- Connects a current transformer's 5 A secondary lead to the customer's wiring.
- Datum: centre of its underside.
- Sockets in the front and rear housing walls hold its ends. Each is 8.2 mm wide, 10.2 mm high and 3 mm deep, with its floor 14.3 mm from the centre.
- One customer wire comes in from each face, through an opening 5.7 mm square, centred 3.8 mm above the underside. Sizes 1.5 to 6 mm², solid, stranded or in a ferrule.
- Each wire is held by its own M4 x 8 screw, driven from above.
- The coil's 1.5 mm² lead is soldered in from below, at the centre.
- Indoor switchboard; 12,000 a year.

Two wires from opposite faces, each under its own screw, suit one solid block with a tunnel from each end. I saw it 28 mm long from 8 x 10 mm brass flat bar, which fills the sockets with a little play. C360 drills and taps cleanly, and nickel plating protects it.

The tunnels are 4.8 mm in diameter, which leaves 1.6 mm of brass at each side and a 1.4 mm floor. Above them remains 3.8 mm, about one diameter of M4 thread. An 8 mm screw driven home stops 0.6 mm above the floor, so it still grips a 1.5 mm² wire, 1.4 mm thick.

Each tunnel is 10.5 mm deep, with the screw 7 mm from the centre. About 4 mm of solid brass stays between the drill points, and the 2 mm hole for the coil's lead goes up into it. The tunnels are drilled first, then the screw holes into them.

The part in FreeCAD (millimetres):

```python
"""Terminal."""

from math import radians, tan
import FreeCAD as App
import Part
from FreeCAD import Vector

BOTH = (-1, 1)
M4 = 4
TERMINAL_L = 28
TERMINAL_W = 8
TERMINAL_H = 10
TERMINAL_PITCH = 14
TUNNEL_D, TUNNEL_L, TUNNEL_Z, LEAD_HOLE, LEAD_HOLE_L, DRILL_POINT = 4.8, 10.5, 3.8, 2, 3, 118


def drilled(d, depth, start, direction):
    """A blind hole with its drill point, from start along the unit vector direction."""
    hole = Part.makeCylinder(d / 2, depth, start, direction)
    point = Part.makeCone(d / 2, 0, d / 2 / tan(radians(DRILL_POINT / 2)), start + direction * depth, direction)
    return hole.fuse(point)


# A block with a wire tunnel and a tapped hole for each face, and a hole beneath for the coil's lead
terminal = Part.makeBox(TERMINAL_W, TERMINAL_L, TERMINAL_H, Vector(-TERMINAL_W / 2, -TERMINAL_L / 2, 0))
for s in BOTH:
    terminal = terminal.cut(drilled(TUNNEL_D, TUNNEL_L, Vector(0, s * TERMINAL_L / 2, TUNNEL_Z), Vector(0, -s, 0)))
    terminal = terminal.cut(Part.makeCylinder(M4 / 2, TERMINAL_H - TUNNEL_Z, Vector(0, s * TERMINAL_PITCH / 2, TUNNEL_Z)))
terminal = terminal.cut(drilled(LEAD_HOLE, LEAD_HOLE_L, Vector(0, 0, 0), Vector(0, 0, 1)))

result = terminal.removeSplitter()
Part.show(result)
```
